Fitters reach the cable clamp inside a robot's hollow forearm through a window in its side. The window needs a lid that keeps hands, bags and dust off the cables. One per robot, 60 a year.

- Window: 130 mm long and 124 high, with rounded corners.
- Four M6 threads around it, 154 mm apart lengthwise and 124 in height, centred on the window.
- The flat surface around it reaches at least 78 mm above and below the window's centre and at least 35 mm past its ends.
- The cables inside are sheathed, so the lid need not be watertight.
- It is opened only for cable work, with ordinary tools. No load except knocks.

A flat plate is enough, since the surface is flat and nothing has to be sealed. I take 3 mm mild steel, which stands up to knocks without ribs or folds.

The height is the tight direction. The flat ends 78 mm from the centre, so the plate is 148 mm high and stays 4 mm inside that while it overlaps the window by 12 mm. Lengthwise it is 176 mm, which leaves 11 mm from each screw's centre to the plate's end.

The four holes are 6.6 mm for the M6 screws. The corners have a 12 mm radius, so they don't catch sleeves or cables. Outline and holes are cut by laser in one go, and the plate is painted with the arm.

CAD program (FreeCAD, mm):

```python
"""Forearm cover. x runs along the forearm and y up; z = 0 is the outer face, and z = 3 lies on the forearm.
The origin is on the elbow's axis, so the window's centre is at (-235, 101)."""

import FreeCAD as App
import Part
from FreeCAD import Vector

CLEAR = {3: 3.4, 4: 4.5, 5: 5.5, 6: 6.6, 8: 9, 10: 11, 12: 13.5, 16: 17.5, 20: 22}
ROOT_WINDOW, ROOT_COVER_SCREWS = (-235, 101, 130, 124), [(-235 + x, 101 + z) for x in (-77, 77) for z in (-62, 62)]

thick = 3

piece = Part.makeBox(2 * 88, 2 * 74, thick, Vector(ROOT_WINDOW[0] - 88, ROOT_WINDOW[1] - 74, 0))
corners = [e for e in piece.Edges if abs(e.CenterOfMass.z - thick / 2) < 1e-6]
piece = piece.makeFillet(12, corners)

holes = [Part.makeCylinder(CLEAR[6] / 2, thick + 2, Vector(u, v, -1)) for u, v in ROOT_COVER_SCREWS]
result = piece.cut(holes)
Part.show(result)
```
